- A pool robot is switched off for storage by a magnet brought to its belly. This part carries that magnet. The owner pushes it in by hand and pulls it out before each run.
- It goes into a round socket in the belly, 26 mm across and 7 deep, open downward.
- At the socket's end lies a magnetic steel washer, 12 mm across, flush with the end. The magnet must touch it, since it alone holds the part in.
- Magnet: a coated disc, 12 x 3 mm, bonded in.
- The ground is 18 mm below the belly's face while the robot stands.
- Wet fingers must be able to pull it, or a hook or cord.
- Sun, chlorinated water, 0 to 45 °C.
- 20,000 a year.

Wet fingers need something to pull, and there are only 18 mm under the belly. A bail hangs from the cap's face and ends 13 mm below the belly, which leaves 5 mm to the ground. It is 2.8 mm thick, so two fingers can pinch it, and its eye, about 19 x 6.5 mm, takes a hook or a cord.

The body is 25.7 mm across, so it drops into the 26 mm socket without force and the magnet does the holding. The magnet sits in a 12.2 mm pocket, 3 deep, flush with the cap's inner end, and therefore touches the steel washer. A ledge under it sets its depth.

Between the magnet's post and the outer wall the cap is hollow. A solid plug of this size would sink and warp as it cools. It is injection moulded in ASA, which stands sun and pool water, and a side pin in the mould forms the eye.

CAD program (CadQuery, mm):

```python
"""Magnetic cap. Round its axis, with z = 0 at the belly's face."""

import math
import cadquery as cq

FINE = 0.6
THIN = 2
SLIP = 0.2
PLAY = 0.3
BELLY_Z = 18
FLOOR_Z = 25
CAP_D = 26
BAIL_EYE = 10.5
BAIL_EYE_Z = 2
BAIL_T = 2.8
MAGNET_D = 12
MAGNET_T = 3


def lean(length, angle=FINE):
    """What a drafted face gains over that length."""
    return length * math.tan(math.radians(angle))


high = FLOOR_Z - BELLY_Z
cap_r = (CAP_D - PLAY) / 2
well_r = CAP_D / 2 - THIN
boss_r = (MAGNET_D + 3.8) / 2
magnet_r = (MAGNET_D + SLIP) / 2
bore_r = (MAGNET_D - 2) / 2

cap = (
    cq.Workplane("XZ")
    .polyline([
        (0, -2),
        (cap_r + lean(2), -2),
        (cap_r - lean(high), high),
        (well_r, high),
        (well_r - lean(high), 0),
        (boss_r, 0),
        (boss_r - lean(high), high),
        (magnet_r, high),
        (magnet_r, high - MAGNET_T),
        (bore_r - lean(MAGNET_T), high - MAGNET_T),
        (bore_r - lean(high), 0),
        (0, 0),
    ])
    .close()
    .revolve(360, (0, 0), (0, 1))
)

# half widths of the bail and of its eye where they meet the cap
bail_x = math.sqrt(19**2 - (6 + 2) ** 2)
eye_x = math.sqrt(BAIL_EYE**2 - (BAIL_EYE_Z + 2) ** 2)
bail = (
    cq.Workplane("XZ")
    .moveTo(-bail_x, -2)
    .threePointArc((0, 6 - 19), (bail_x, -2))
    .lineTo(eye_x, -2)
    .threePointArc((0, BAIL_EYE_Z - BAIL_EYE), (-eye_x, -2))
    .close()
    .extrude(BAIL_T, both=True)
)
# the bail's drafted sides
draft = (
    cq.Workplane("YZ")
    .polyline([
        (-BAIL_T / 2, -2),
        (BAIL_T / 2, -2),
        (BAIL_T / 2 - lean(12), -2 - 12),
        (-BAIL_T / 2 + lean(12), -2 - 12),
    ])
    .close()
    .extrude(20, both=True)
)

result = cap.union(bail.intersect(draft))
```
